Once a finished coil has been lowered over its core leg, it must be fixed so that it cannot shift front to back. That is this part's job, one at the front of the leg and one at the back.

The leg is 80 mm wide and 114 mm deep, built up in depth from 0.3 mm sheets, so its depth varies a little. The coil's tube is centred on it, with a bore 86 mm wide and 124 mm deep, and is 234 mm high. Clamp liners begin 19 mm beyond each end of the tube. Nearer still, at front and back, a coil block 16 mm wide bears on each end of the tube and reaches to 2 mm from the leg, so the part must not stand out beyond the tube. The part can only go in from above, before the top yoke is fitted.

On the truck we reckon with 2 g. A coil weighs an estimated 12 kg, so the push is 2 x 9.81 x 12 = 235 N. The tube may reach 220 °C, and some air should still pass along the leg.

With two coils in a transformer we need four, or 8,000 a year.

The gap to fill is (124 - 114)/2 = 5 mm, and this is a flat strip 4 mm thick, which leaves about 1 mm for packing. It does not taper along its length. The stack's depth varies, and each strip is packed with insulating paper until it drives in tight. The varnish then locks it.

A strip of the full 5 mm would leave no room for paper, and a stack 1 mm over size leaves a gap of only 4.5 mm, which it could not enter. At 4 mm the strip goes in there too, with 0.5 mm of paper.

It is 40 mm wide, half the width of the leg, which leaves 20 mm of the gap open on each side for air. The load hardly matters: 235 N over about 40 x 227 mm is 0.03 MPa. The length is 234 mm, so the tube is backed over nearly its full height.

The lower end is cut to a slant that runs 6.9 mm up the strip. The point slides down the leg and the slant leads the strip past the tube's upper edge.

I saw it from pultruded flat bar of high-temperature glass polyester, thermal class 220. It insulates and holds its thickness when hot.

The part in CadQuery (millimetres):

```python
"""Coil wedge."""

from math import radians, tan
import cadquery as cq

LAYER_TURNS = 21
TURN_PITCH = 10
MARGIN = 12
WINDING_H = LAYER_TURNS * TURN_PITCH
COIL_H = WINDING_H + 2 * MARGIN
BORE = (43, 62, 2)  # half width, half depth and corner radius of the tube's bore
WEDGE_W = 40
WEDGE_TIP = 60
PACKET, PACKETS = 6, 19
STACK = PACKET * PACKETS
PAPER = 1  # nominal packing beside the strip, made up to suit each gap
WEDGE = BORE[1] - STACK / 2 - PAPER
width = WEDGE_W
thickness = WEDGE

strip = (
    cq.Workplane("YZ")
    .polyline([(0, 0), (thickness, thickness * tan(radians(WEDGE_TIP))), (thickness, COIL_H), (0, COIL_H)])
    .close()
    .extrude(width / 2, both=True)
)

result = strip
```
